- A plastic end cap carries one end of a sweeping roller. Its top is screwed on; this part holds its lower rear edge, and staff release it without tools.
- Datum: axis of a fixed hexagon post, 7 mm across flats, with an M4 thread in its end. The post's end is flush with the cap's outer face.
- The cap's edge is a vertical line 11.5 mm in front of the axis. It is straight from the axis upward; below, it rounds away.
- A knurled M4 thumb screw with an 8 mm shoulder goes into the post.
- A belt guard slopes past behind and above, about 19 mm from the axis at its nearest. The floor is 18 mm below.
- The roller's slanted tufts can push the cap outward with about 15 N.
- Wet, gritty, with cleaning agents.
- 1,200 a year.

A flat swinging finger under the thumb screw is enough: loosen the screw, turn the finger aside, and the cap comes off. It is laser-cut from 2 mm stainless 304 and tumbled, since fingers touch it and it is always wet.

The pivot end has a radius of 7.5 round a 4.5 hole, so it stays 4 mm clear of the cap's edge. The tip is a 6.5 radius set 9 forward and 11 up. There it laps the straight part of the edge by 4 mm, above the rounded corner. Turned upright, about 39 degrees, the tip clears the cap and still misses the belt guard.

The 15 N act about 13 mm beyond the screw's shoulder. On a section 14 x 2 that bends the steel to about 20 MPa, so the thickness is set by handling and not by strength.

CAD program (build123d, mm):

```python
"""Cap latch. Swung over the sweep cap's rear edge, and clamped by a thumb screw."""

import math
from build123d import *

LATCH_T = 2
SIDES = (1, -1)


def disc(d, u=0, v=0):
    return Pos(u, v) * Face(Wire.make_circle(d / 2))


def link(a, b, ra, rb=None):
    """Two circles and their common tangents."""
    rb = ra if rb is None else rb
    a, b = Vector(*a), Vector(*b)
    way = (b - a).normalized()
    left, right = (way.rotate(Axis.Z, -s * math.degrees(math.acos((ra - rb) / (b - a).length))) for s in SIDES)
    return Face(Wire([Edge.make_line(a + left * ra, b + left * rb), Edge.make_three_point_arc(b + left * rb, b + way * rb, b + right * rb),
                      Edge.make_line(b + right * rb, a + right * ra), Edge.make_three_point_arc(a + right * ra, a - way * ra, a + left * ra)]))


with BuildPart() as latch:
    extrude(link((0, 0), (-9, 11), 7.5, 6.5) - disc(4.5), LATCH_T)

result = latch.part
```
